Three feet of a motion platform stand in a triangle, and a beam along each side keeps them at their distance. It also carries cables across the floor.

Each end lies on a level foot plate, with two M12 screws of class 10.9 from above. From the beam's middle, the screws are at x = ±1,042 and y = ±24. If the floor anchors slip, the beam sees 15 kN of pull or 13 kN of push.

Up to two 16 mm and two 8 mm cables lie along it. They are held by three clamps, 76 wide and 25 high, at x = 0 and ±560, each with one M5 screw from above. The cables must be laid in from above and be protected from feet at both sides. Indoors, dry. 36 a year.

Push decides the section. A flat strip of 100 × 5 would buckle at about 0.5 kN over the 2,084 mm between screws. Bent up at both edges to a channel 52 high, the same 5 mm sheet has 244,000 mm⁴ and buckles at about 116 kN, nine times the load. The pull averages only 21 MPa across the screw holes, the weakest section.

The channel opens upward, so its flanges also guard the cables. The inside is 90 wide, which takes the 76 mm clamps clear of the bend radii of 6.

S235 is strong enough and bends easily. The blank is laser-cut with all its holes, then bent twice. Two M12 screws at each end, at about 60 kN of preload each, hold some 18 kN by friction. Bare heads would press on the S235 with about 670 MPa, and it bears some 490: they would sink in and leave about 13 kN, less than the pull. So each head needs a hardened washer, 24 across and 2.5 thick, which keeps the pressure under 300 MPa. The clamps' M5 threads are cut in the 5 mm floor. The flanges slope down to 20 mm over the last 36 mm of each end.

The model, in CadQuery:

```python
"""Tie beam."""

import cadquery as cq

def both(*points): return [(side * x, y) for x, y in points for side in ((1, -1) if x else (1,))]


CLEAR = {4: 4.5, 5: 5.5, 6: 6.6, 8: 9, 10: 11, 12: 13.5, 16: 17.5}
BEAM_L = 2136
BEAM_W = 100
BEAM_H = 52
BEAM_T = 5
BEAM_BEND_R = 6
BEAM_NOSE_H = 20
BEAM_SLOPE_L = 36
BEAM_BOLTS = both((1042, 24), (1042, -24))
CLAMPS_X = (-560, 0, 560)

inner = BEAM_W / 2 - BEAM_T

channel = (
    cq.Workplane("XY", origin=(0, 0, BEAM_T))
    .box(BEAM_L, 2 * inner, BEAM_H, centered=(True, True, False))
    .edges("|X and <Z")
    .fillet(BEAM_BEND_R)
)

result = (
    cq.Workplane("XZ")
    .polyline([
        (-BEAM_L / 2, 0),
        (BEAM_L / 2, 0),
        (BEAM_L / 2, BEAM_NOSE_H),
        (BEAM_L / 2 - BEAM_SLOPE_L, BEAM_H),
        (-BEAM_L / 2 + BEAM_SLOPE_L, BEAM_H),
        (-BEAM_L / 2, BEAM_NOSE_H),
    ])
    .close()
    .extrude(BEAM_W / 2, both=True)
    .edges("|X and <Z")
    .fillet(BEAM_BEND_R + BEAM_T)
    .cut(channel)
    .copyWorkplane(cq.Workplane("XY", origin=(0, 0, BEAM_T)))
    .pushPoints(BEAM_BOLTS)
    .hole(CLEAR[12], BEAM_T)
    .pushPoints([(x, 0) for x in CLAMPS_X])
    .hole(5, BEAM_T)
)
```
